An optical encoder rides on a motor's shaft, and its body must hold bearings, lamp and circuit board in line. Lengths count from its front face; angles run anticlockwise, seen from the rear.

- Two bearings, 24 mm outside, 5 wide, at 1 to 6 and 7 to 12 mm; a wave washer pushes their outer rings apart with 20 N.
- Glass disc: 42 mm across, 14.5 to 15.5 mm, turning at up to 5,000 rpm.
- Lamp at radius 18 mm, 210°: can 4.7 mm, flange 5.4 mm with its rear face at 7 mm; leads leave forwards, then outwards.
- Board: 58 mm across, underside at 17.5 mm on 0.5 mm shims; three M2.5 screws from 30° and two 2 mm dowels from 0°, all on a 51 mm circle.
- Spring plate on the front face: two M3 on a 38 mm circle at 90° and 270°. Its ring, 61 mm inside, must flex freely.
- About 116 °C.
- 3,000 a year.

Bearing seat and disc room must share one axis, so this is a turned part, in 6061-T6 for low weight on the shaft.

It is 58 mm across, which matches the board and stays 1.5 mm inside the spring ring. It is 17 mm long, so the board's shims bring it to 17.5.

The seat is 24.02 mm. The 0.02 mm is for retaining compound, since in a press fit the washer could not push the rings apart. A 1 mm lip with a 22 mm hole stops the front ring. Behind the seat the bore opens to 45 mm, giving the disc 1.5 mm all round.

The lamp enters from the front through a 6 mm slot, 7 deep, and its flange seats on the slot's floor; a 4.8 mm hole carries the can and the light on. The slot runs out through the rim for the leads. Screws and dowels for the board stand in the 6.5 mm wall round the disc.

The model, in FreeCAD:

```python
"""Encoder body."""

import math
import FreeCAD as App
import Part
from FreeCAD import Vector

BOND = 0.02  # room for adhesive round the bearings
LEAD_IN = 0.5
DRILL_POINT = 140
PITCH = {2.5: 0.45, 3: 0.5, 4: 0.7, 5: 0.8, 6: 1, 8: 1.25}
FLEX_PCD = 38
ENCODER_D, ENCODER_L, ENCODER_LIP, ENCODER_LIP_D, ENCODER_ROOM_D = 58, 17, 1, 22, 45
ENCODER_BEARING = (15, 24, 5)  # 6802
ENCODER_SPACER_T = 1
ENCODER_FLOOR = ENCODER_LIP + 2 * ENCODER_BEARING[2] + ENCODER_SPACER_T
LAMP_R, LAMP_ANGLE, LAMP_HOLE_D, LAMP_SLOT_W, LAMP_SLOT_DEPTH = 18, 210, 4.8, 6, 7
BOARD_PIN_D = 2
BOARD_PIN_DEPTH = 3.5
BOARD_PCD = 51
BOARD_ANGLE = 30
ENCODER_THREAD = 7

ORIGIN, X, Z = Vector(0, 0, 0), Vector(1, 0, 0), Vector(0, 0, 1)


def tan(angle):
    return math.tan(math.radians(angle))


def revolved(points):
    """A round piece from the (radius, z) points of its half section."""
    corners = [Vector(u, 0, v) for u, v in points]
    return Part.Face(Part.makePolygon(corners + corners[:1])).revolve(ORIGIN, Z, 360)


def drill_depth(size, thread):
    """How deep the tap drill's full diameter goes for a blind thread."""
    return round(thread + 2 * PITCH[size], 1)


def point_length(d):
    return d / 2 / tan(DRILL_POINT / 2)


def blind_hole(d, depth):
    """A drilled hole that goes down from z = 0."""
    return revolved([(0, 0), (d / 2, 0), (d / 2, -depth), (0, -depth - point_length(d))])


def tapped_hole(size, thread):
    """A blind tapped hole that goes down from z = 0."""
    drill = blind_hole(size - PITCH[size], drill_depth(size, thread))
    return drill.fuse(Part.makeCylinder(size / 2, thread, Vector(0, 0, -thread))).removeSplitter()


def polar(shape, radius, count, start=0, z=0):
    """Copies of a shape, evenly spaced on a circle about z."""
    moved = shape.translated(Vector(radius, 0, z))
    return [moved.rotated(ORIGIN, Z, start + i * 360 / count) for i in range(count)]


ENCODER_SEAT_R = (ENCODER_BEARING[1] + BOND) / 2
ENCODER_BORE = [(ENCODER_ROOM_D / 2 + LEAD_IN, ENCODER_L), (ENCODER_ROOM_D / 2, ENCODER_L - LEAD_IN), (ENCODER_ROOM_D / 2, ENCODER_FLOOR), (ENCODER_SEAT_R + 0.3, ENCODER_FLOOR),
                (ENCODER_SEAT_R, ENCODER_FLOOR - 0.3), (ENCODER_SEAT_R, ENCODER_LIP), (ENCODER_LIP_D / 2, ENCODER_LIP), (ENCODER_LIP_D / 2, 0)]

r = ENCODER_D / 2
body = revolved([*ENCODER_BORE, (r - LEAD_IN, 0), (r, LEAD_IN), (r, ENCODER_L - LEAD_IN), (r - LEAD_IN, ENCODER_L)])
room_corner = [e for e in body.Edges if isinstance(e.Curve, Part.Circle)
               and abs(e.Curve.Radius - ENCODER_ROOM_D / 2) < 1e-4
               and abs(e.Curve.Center.z - ENCODER_FLOOR) < 1e-4]
body = body.makeFillet(0.4, room_corner)

board_pin = blind_hole(BOARD_PIN_D - 0.2, BOARD_PIN_DEPTH + 1).fuse(
    Part.makeCylinder(BOARD_PIN_D / 2, BOARD_PIN_DEPTH, Vector(0, 0, -BOARD_PIN_DEPTH))).removeSplitter()
flex_hole = tapped_hole(3, ENCODER_THREAD).rotated(ORIGIN, X, 180)  # goes up from the front

holes = polar(tapped_hole(2.5, ENCODER_THREAD), BOARD_PCD / 2, 3, BOARD_ANGLE, ENCODER_L)
holes += polar(board_pin, BOARD_PCD / 2, 2, 0, ENCODER_L)
holes += polar(flex_hole, FLEX_PCD / 2, 2, 90)
holes += polar(Part.makeCylinder(LAMP_HOLE_D / 2, ENCODER_L), LAMP_R, 1, LAMP_ANGLE)
for hole in holes:
    body = body.cut(hole)

# the lamp's slot has a round inner end and runs out through the side
w = LAMP_SLOT_W / 2
slot_end = r + LAMP_SLOT_W
slot = Part.Face(Part.Wire([
    Part.Arc(Vector(LAMP_R, w, 0), Vector(LAMP_R - w, 0, 0), Vector(LAMP_R, -w, 0)).toShape(),
    Part.LineSegment(Vector(LAMP_R, -w, 0), Vector(slot_end, -w, 0)).toShape(),
    Part.LineSegment(Vector(slot_end, -w, 0), Vector(slot_end, w, 0)).toShape(),
    Part.LineSegment(Vector(slot_end, w, 0), Vector(LAMP_R, w, 0)).toShape(),
])).extrude(Vector(0, 0, LAMP_SLOT_DEPTH))
body = body.cut(slot.rotated(ORIGIN, Z, LAMP_ANGLE))

result = body.removeSplitter()
Part.show(result)
```
